Sixteen sunk screws ring a seam on a robot's upper arm, and this part covers them. It lies in a groove 169 mm across at the bottom, from 12 mm on one side of the seam to 20 mm on the other; both neighbours are 176 mm across outside. The screw heads sit 0.2 mm under the groove's floor. Nothing moves at this seam. An O-ring inside already seals it, together with the threadlocker on the screws, whose holes run through to the arm's hollow. The part must keep out dirt and wash water, soften knocks against people and goods, and come off and go back on whenever a joint is exchanged. We need 600 a year.

It has to stretch over 176 mm and then sit tight on 169, time after time. A closed silicone ring does that without a clasp: moulded with a 164 mm bore, it stretches by about 7% going on and stays 3% stretched in place. A 168 mm bore would leave about 0.6%, too little to hold it down over the screws: silicone grows about 0.25 mm per metre and degree more than the aluminium under it, so a joint 25 °C warmer would use up the whole 1 mm, and the band would lie loose. From 164 mm, the same warming leaves about 4 of the 5 mm.

It is moulded 32.5 mm wide, since rubber narrows as it stretches; in place it fills the full 32 mm of the groove, so no gap gathers dirt. The moulded outside is 174 mm, which makes it 5 mm thick. Stretched on, it stands about 1.4 mm proud of the neighbours, so a knock meets rubber before paint. The outer edges are rounded to 0.8 mm, so that a passing sleeve or box doesn't peel it up. The plain section presses easily in a shut mould.

The model, in FreeCAD:

```python
"""Upper arm shoulder band."""

import FreeCAD as App
import Part
from FreeCAD import Vector

BAND_STRETCH = 5  # off every diameter, as moulded
BAND_SPARE = 0.5  # on the width, as moulded, since rubber narrows as it stretches
BAND_EDGE, BAND_PROUD = 0.8, 1.5  # rounding; over the end of an arm tube

# A link's neck over the spigot of a tube end
neck = 169  # outer diameter
window = 12  # how far the band's groove reaches behind the seam

branch_d = 176
band_end = 20


def ring(bore, d, low, high):
    """A plain ring."""
    outer = Part.makeCylinder(d / 2, high - low, Vector(0, 0, low))
    inner = Part.makeCylinder(bore / 2, high - low, Vector(0, 0, low))
    return outer.cut(inner)


d = branch_d + 2 * BAND_PROUD
top = band_end

band = ring(neck - BAND_STRETCH, d - BAND_STRETCH, -window - BAND_SPARE / 2, top + BAND_SPARE / 2)
rims = [e for e in band.Edges
        if isinstance(e.Curve, Part.Circle) and abs(e.Curve.Radius - (d - BAND_STRETCH) / 2) < 0.01]
band = band.makeFillet(BAND_EDGE, rims)

result = band
Part.show(result)
```
